Design the first segment of a prosthetic hand's thumb, which joins its driven joint to its end joint. Take the driven axis as datum, x toward the end joint, y along the axis and z toward the back of the thumb. The segment straddles a clevis 9.2 mm wide on a 3 mm shaft, in two flanged bushes of 4.5 mm diameter and 1.9 mm length (flange 5.5 by 0.5). A 2.5 mm key pin at (x, z) = (4.8, -2.8) ties it to a gear sector in the clevis. The end joint is a 2.5 mm pin at (28, -3) through a tongue 9 mm wide. Coupling rods run outside y = ±6.7. Their far ends turn on a 2 mm pin through the tongue, 5.6 mm from the end joint's pin; seen from the segment it travels from 52 to 152 degrees below x, and must pass the cheeks freely. A plastic shell, 13.5 mm wide inside and 15.5 where the rods run, slides on over the segment; under the thumb's pad its floor, at z = -8.3, must bear on the segment. A 2 mm pin in the clevis, 6 mm from the axis, sticks out on both sides; seen from the segment it travels from 30 to 120 degrees above x, and must stop it at the open end, 30 degrees. The key pin parts at 4.4 N m at most. Forty a year are needed.

Two forks back to back do the job, one over the clevis and one over the tongue. Both are 9.4 mm wide inside and 13.2 outside, which keeps clear of the rods and leaves cheeks of 1.9 mm, exactly a bush's length. Cheeks that thin have to outlast the key pin, so the part is milled from 7075-T6.

A solid web from x = 9.2 to 18.2 ties the cheeks together. The slots end in 1.6 mm corner radii, so a small end mill can cut them. The web's foot reaches down to z = -8.1, which leaves the shell's floor 0.2 mm of air to slide on; the floor bears on the foot only once a push on the pad has closed that gap. Beyond the foot, a hollow of 1.6 mm radius in the cheeks passes the rods' pin with 0.6 mm of air.

Round the driven axis the cheeks have a radius of 4.6 mm, which passes the stop pin with 0.4 mm of air. Two horns rise beyond it: one meets the pin when the thumb is open and takes a push on the pad past the gears, the other stands 2 degrees beyond the closed end. The flanges sink into 6.5 mm seats.

CAD program (FreeCAD, mm):

```python
"""Thumb link."""

import math
import FreeCAD as App
import Part
from FreeCAD import Vector

CAGE_HALF = 6.6
BEARING_D = 4.5
FLANGE_T = 0.5
FLANGE_SEAT_D = 6.5
FORK_HALF = 4.7
CHEEK_R = 4.6
OVERRUN, HORN_R = 2, 0.8  # stops lie so many degrees past a range; only an open digit rests on its stop
PIN_D = 2
CUTTER_R = 1.6
MIDDLE_PIN_D = 2.5
MIDDLE_CHEEK_R = 3.9
ANCHOR_R = 6
ANCHOR_AT = 30
CRANK_R = 5.6
THUMB_RANGE = (-48, 42)
THUMB_MIDDLE = (28, -3)
THUMB_ANCHOR_AT = ANCHOR_AT - THUMB_RANGE[0]
LINK_WAIST_END = 15  # the back of the thumb's link falls from its horn to here
DRIVE_PIN_D = 2.5
DRIVE_PIN_R = 5.5
DRIVE_PIN_AT = -30
LINK_WEB = (9.2, 18.2)
Y = Vector(0, 1, 0)


def polar(r, degrees, centre=(0, 0)):
    return centre[0] + r * math.cos(math.radians(degrees)), centre[1] + r * math.sin(math.radians(degrees))


def heading(a, b):
    return math.degrees(math.atan2(b[1] - a[1], b[0] - a[0]))


def closed(corners):
    """A face through corners that are a point, or an arc as three points."""
    corners = [[Vector(u, 0, v) for u, v in corner] for corner in corners]
    edges = []
    for here, after in zip(corners, corners[1:] + corners[:1]):
        if len(here) == 3:
            edges.append(Part.Arc(*here).toShape())
        if (here[-1] - after[0]).Length > 1e-6:
            edges.append(Part.makeLine(here[-1], after[0]))
    return Part.Face(Part.Wire(edges))


def belt(*circles):
    """The outline that runs anticlockwise round circles (u, v, r): r under 0 is a hollow, 0 a corner."""
    normals = [heading(a, b) - 90 + math.degrees(math.asin((a[2] - b[2]) / math.dist(a[:2], b[:2]))) for a, b in zip(circles, circles[1:] + circles[:1])]
    corners = []
    for k, (u, v, r) in enumerate(circles):
        turn = (normals[k] - normals[k - 1]) % 360 - 360 * (r < 0)
        corners.append([polar(r, normals[k - 1] + turn * f, (u, v)) for f in ((0, 0.5, 1) if r else (0,))])
    return closed(corners)


def along_y(face, y0, y1):
    return face.translated(Y * y0).extrude(Y * (y1 - y0))


def slot(x0, x1, y0, y1, z0, z1, r):
    """A box with its upright edges rounded."""
    box = Part.makeBox(x1 - x0, y1 - y0, z1 - z0, Vector(x0, y0, z0))
    upright = [e for e in box.Edges if e.BoundBox.ZLength > (z1 - z0) / 2]
    return box.makeFillet(r, upright)


def bore(at, along, d, depth):
    return Part.makeCylinder(d / 2, depth, Vector(*at), along)


def bearing_seats(half):
    seats = [bore((0, -half, 0), Y, BEARING_D, 2 * half)]
    for side in (-1, 1):
        seats.append(bore((0, side * half, 0), Y * -side, FLANGE_SEAT_D, FLANGE_T))
    return seats


def horned_cheek(anchor_at, limits):
    """The circles of a cheek with two horns, which stop on the anchor pin. An open digit rests on the first, so that a push on its pad passes the gears and the key pin by."""
    reach, horns = CHEEK_R + CUTTER_R + 0.02, []
    lag = math.degrees(math.acos((reach ** 2 + ANCHOR_R ** 2 - (CUTTER_R - PIN_D / 2) ** 2) / (2 * reach * ANCHOR_R)))
    for limit, side in ((limits[0], -1), (limits[1] + OVERRUN, 1)):
        angle = anchor_at + limit - side * lag
        hollow = polar(reach, angle)
        horns += [(*hollow, -CUTTER_R), (*polar(CUTTER_R + HORN_R + 0.02, angle + side * 88, hollow), HORN_R)][::side]
    return [*horns[:2], (0, 0, CHEEK_R), *horns[2:]]


p = along_y(belt((0, 0, CHEEK_R), (*polar(DRIVE_PIN_R, DRIVE_PIN_AT), DRIVE_PIN_D / 2 + 1.2), (9.9, -3.4, -1.8), (16.8, -8.1, 0), (LINK_WEB[1], -7.9, 0), (*polar(CRANK_R, -153, THUMB_MIDDLE), -CUTTER_R),
                 (*THUMB_MIDDLE, MIDDLE_CHEEK_R), (LINK_WAIST_END, 4.9, -4), *horned_cheek(THUMB_ANCHOR_AT, THUMB_RANGE)), -CAGE_HALF, CAGE_HALF)
for x0, x1 in ((-10, LINK_WEB[0]), (LINK_WEB[1], 40)):
    p = p.cut(slot(x0, x1, -FORK_HALF, FORK_HALF, -15, 10, CUTTER_R))
for seat in bearing_seats(CAGE_HALF):
    p = p.cut(seat)
for (x, z), d in ((THUMB_MIDDLE, MIDDLE_PIN_D), (polar(DRIVE_PIN_R, DRIVE_PIN_AT), DRIVE_PIN_D)):
    p = p.cut(bore((x, -10, z), Y, d, 20))

result = p.removeSplitter()
Part.show(result)
```
